Behind the bridge of a gantry loader runs a cable tray. This part holds it off the bridge.

- The bridge is a 250 mm square tube. Its vertical back face is the datum for reach.
- The tray lies level along the bridge. It spans 65 to 185 mm from the face; between its bends the underside is flat from 71 to 179 mm.
- Below the tray's underside the bridge's face is flat for 90 mm; then its corner begins.
- Four supports, 800 mm apart, share tray, energy chain, cables and hose: about 100 N each.
- Someone may lean on the tray: 500 N at its outer edge.
- Nothing may stand above the tray's underside.
- Yearly need: 240

A three-cornered plate on edge does the job with one cut and no bend. Its level top is 185 mm long, so it carries the tray across its full width. Its back is 85 mm deep and stays on the 90 mm of flat face, where a fillet weld sits properly.

The leaning load puts 500 N x 185 mm = 92.5 N m on the root. A plate 85 mm deep and 6 mm thick has a modulus of 7225 mm³ there, so it sees 13 MPa. The worst section lies 23 mm from the tip, where the plate is 20 mm deep: 500 x 23 / 400 = 29 MPa.

The tips end in 10 mm lands, because a sharp point would burn away under the weld. The plate is laser cut from S235, welded to bridge and tray, and painted with them.

CAD program (build123d, mm):

```python
"""Tray bracket, drawn upside down: x runs out from the bridge's face, y down from the tray's underside."""

from build123d import *

GUSSET_T = 10
LAND = 10
TRAY_BRACKET = (185, 85)
SENSOR_T = 6


def outline(*corners):
    """A closed outline in the sketch that is being drawn."""
    turn = sum(a[0] * b[1] - b[0] * a[1] for a, b in zip(corners, corners[1:] + corners[:1]))
    Polygon(*(corners if turn > 0 else corners[::-1]), align=None)


def gusset(length, height, t=GUSSET_T, top=LAND):
    """A three-cornered plate with its square corner at the origin."""
    with BuildPart() as piece:
        with BuildSketch():
            outline((0, 0), (length, 0), (length, LAND), (top, height), (0, height))
        extrude(amount=t / 2, both=True)
    return piece.part


result = gusset(*TRAY_BRACKET, t=SENSOR_T)
```
